A 120 kg indoor robot stands on a swivel castor in each corner. This part carries one castor under the robot's steel deck.

Heights are from the floor, other distances from the castor's swivel axis.
- Deck: 5 mm mild steel, underside at 192 mm.
- Castor: plate 77 x 67 mm, its top at 100 mm, with four M8 bolts at 61.5 mm across the robot and 51.5 mm along it. A spanner must reach the nuts.
- Load: 700 N upwards, 24 mm off the swivel axis, with 150 N sideways at the floor.
- Each front castor also has a floor sensor, held by two M4 screws 25 mm apart, one above the other, centred at 136 mm. It sits on a face 51 mm towards the robot's end, 34 mm to the outer side.
- One part must suit all four corners.
- 80 a year, indoors, on floors that are washed.

The castor needs a level seat 92 mm below the deck, and the sensor an upright face 51 mm from the axis. A U gives both: 5 mm S235, laser-cut, bent twice and welded to the deck by its legs, then powder-coated with it. The legs stand 102 mm apart outside. The U is open on the other two sides, so a spanner reaches the nuts.

It is 86 mm wide, which leaves 7.7 mm of metal outside the 9 mm bolt holes. The worse bolt line carries up to 350 + (700 x 24 + 150 x 100) / 51.5 = 967 N, 23 mm from its leg: 22 N m. Across the holes 68 mm of width remain, 283 mm³, so 78 MPa.

The end leg has four 5.4 mm holes for pressed-in M4 nuts, a pair on each side. At most one pair is used, but all corners share one part.

The model, in FreeCAD:

```python
"""Castor bracket. z = 0 is the castor's seat, 100 mm above the floor, on the swivel axis; -y points to the robot's end."""

import FreeCAD as App
import Part
from FreeCAD import Vector

CLEAR = {3: 3.4, 4: 4.5, 5: 5.5, 6: 6.6, 8: 9}  # clearance holes
CLINCH = {3: (4.2, 6.3, 1.5), 4: (5.4, 7.9, 2), 5: (6.4, 8.7, 2), 6: (8.7, 11, 4)}  # self-clinching nuts: hole, body, height
CHASSIS = 5
DECK_Z = 197
DECK_LOW = DECK_Z - CHASSIS
BRACKET_W, BRACKET_L = 86, 102
DROP_X = 34
DROP_Z = 136
DROP_PITCH = 25


def corners(x, y):
    return [(-x, -y), (x, -y), (x, y), (-x, y)]


def rounded_block(y, low, high, radius):
    """A block as wide as the bracket, from -y to y, with its two bottom edges along x rounded."""
    block = Part.makeBox(BRACKET_W, 2 * y, high - low, Vector(-BRACKET_W / 2, -y, low))
    edges = [e for e in block.Edges
             if abs(e.CenterOfMass.x) < 0.01 and abs(e.CenterOfMass.z - low) < 0.01]
    return block.makeFillet(radius, edges)


def around(at, offsets):
    return [(at[0] + x, at[1] + y) for x, y in offsets]


CASTOR_H = 100  # total height, floor to plate top
CASTOR_HX = 61.5  # bolt holes apart, along the plate's length
CASTOR_HY = 51.5  # bolt holes apart, along its width

y, high = BRACKET_L / 2, DECK_LOW - CASTOR_H

# The bent sheet: a U, open at the top
outside = rounded_block(y, 0, high, 2 * CHASSIS)
inside = rounded_block(y - CHASSIS, CHASSIS, high, CHASSIS)
bracket = outside.cut(inside)

# Castor bolts through the seat, clinch nuts in the wall at -y
holes = [Part.makeCylinder(CLEAR[8] / 2, CHASSIS, Vector(px, py, 0))
         for px, py in corners(CASTOR_HX / 2, CASTOR_HY / 2)]
holes += [Part.makeCylinder(CLINCH[4][0] / 2, y, Vector(px, 0, pz), Vector(0, -1, 0))
          for px, pz in around((0, DROP_Z - CASTOR_H), corners(DROP_X, DROP_PITCH / 2))]
bracket = bracket.cut(holes).removeSplitter()

result = bracket
Part.show(result)
```
